Two battery packs stand side by side in a mobile robot and must not shift sideways. Design the stop for their outer sides; there is one left and one right, 60 a year.

Datum is the robot's centre line, on the surface of the 2 mm steel tray that the packs stand on. A pack is 138 mm wide, 210 high and weighs 9.8 kg. Makers differ, so its outer side may lie anywhere from 136 to 140 mm out. The deck under the tray has two M5 threads for each stop, 157 mm out and 24 mm apart along the robot. A tie rod stands 161 mm out, 40 mm behind the middle of that pair. Other parts begin 200 mm out.

Allow 100 N sideways, half the weight of both packs, for a robot that gets knocked. Packs are changed through a door, with tools from above only. The room is dry, with some condensation.

The packs' sides vary by ±2 mm while the threads are fixed, so the stop has to be adjustable. A small angle with slotted holes is pushed up to the pack and then tightened from above.

It is 3 mm mild steel, laser-cut, bent once and powder coated against condensation. The upright face is 44 mm long and 30 mm high, which is enough to catch the foot of a pack. The foot points away from the pack and is 32 mm wide, so it ends at 172 mm at most. Lengthwise it stays 18 mm short of the tie rod's axis.

The two slots are 5.5 mm wide and let the stop move ±3 mm, 1 mm more than the packs need to each side.

If all of the 100 N acts at the top edge, it bends the sheet with 3 Nm. Over 44 × 3²/6 = 66 mm³ that is 45 MPa. The two M5 screws hold the foot by friction.

The model, in FreeCAD:

```python
"""Battery stop. Its face lies on the battery's side at x = 0, and its foot points away."""

import FreeCAD as App
import Part
from FreeCAD import Vector
import math

BRACKET_T = 3
SIDE_STOP = (32, 44, 30)
SIDE_STOP_SCREWS = ((19, -12), (19, 12))
SIDE_STOP_PLAY = 3
CLEAR = {3: 3.4, 4: 4.5, 5: 5.5, 6: 6.6, 8: 9, 10: 11}  # ISO 273 medium


def folded(foot, h, t, radius, y):
    """The section at y of a sheet with one square bend, of the given inside radius."""
    c = radius + t  # centre of the bend, in x and z
    outer = c - c * math.sqrt(0.5)
    inner = c - radius * math.sqrt(0.5)
    edges = [
        Part.LineSegment(Vector(0, y, h), Vector(0, y, c)),
        Part.Arc(Vector(0, y, c), Vector(outer, y, outer), Vector(c, y, 0)),
        Part.LineSegment(Vector(c, y, 0), Vector(foot, y, 0)),
        Part.LineSegment(Vector(foot, y, 0), Vector(foot, y, t)),
        Part.LineSegment(Vector(foot, y, t), Vector(c, y, t)),
        Part.Arc(Vector(c, y, t), Vector(inner, y, inner), Vector(t, y, c)),
        Part.LineSegment(Vector(t, y, c), Vector(t, y, h)),
        Part.LineSegment(Vector(t, y, h), Vector(0, y, h)),
    ]
    return Part.Face(Part.Wire([e.toShape() for e in edges]))


def sheet_corners(shape, t):
    return [e for e in shape.Edges if isinstance(e.Curve, Part.Line) and abs(e.Length - t) < 1e-6]


def slot(x, y, play, width, depth):
    """A slot along x, with its ends' centres at x - play and x + play."""
    r = width / 2
    a, b = x - play, x + play
    edges = [
        Part.LineSegment(Vector(a, y - r, 0), Vector(b, y - r, 0)),
        Part.Arc(Vector(b, y - r, 0), Vector(b + r, y, 0), Vector(b, y + r, 0)),
        Part.LineSegment(Vector(b, y + r, 0), Vector(a, y + r, 0)),
        Part.Arc(Vector(a, y + r, 0), Vector(a - r, y, 0), Vector(a, y - r, 0)),
    ]
    return Part.Face(Part.Wire([e.toShape() for e in edges])).extrude(Vector(0, 0, depth))


foot, length, h = SIDE_STOP
stop = folded(foot, h, BRACKET_T, BRACKET_T, -length / 2).extrude(Vector(0, length, 0))
stop = stop.makeFillet(4, sheet_corners(stop, BRACKET_T))
for x, y in SIDE_STOP_SCREWS:
    stop = stop.cut(slot(x, y, SIDE_STOP_PLAY, CLEAR[5], BRACKET_T))

result = stop
Part.show(result)
```
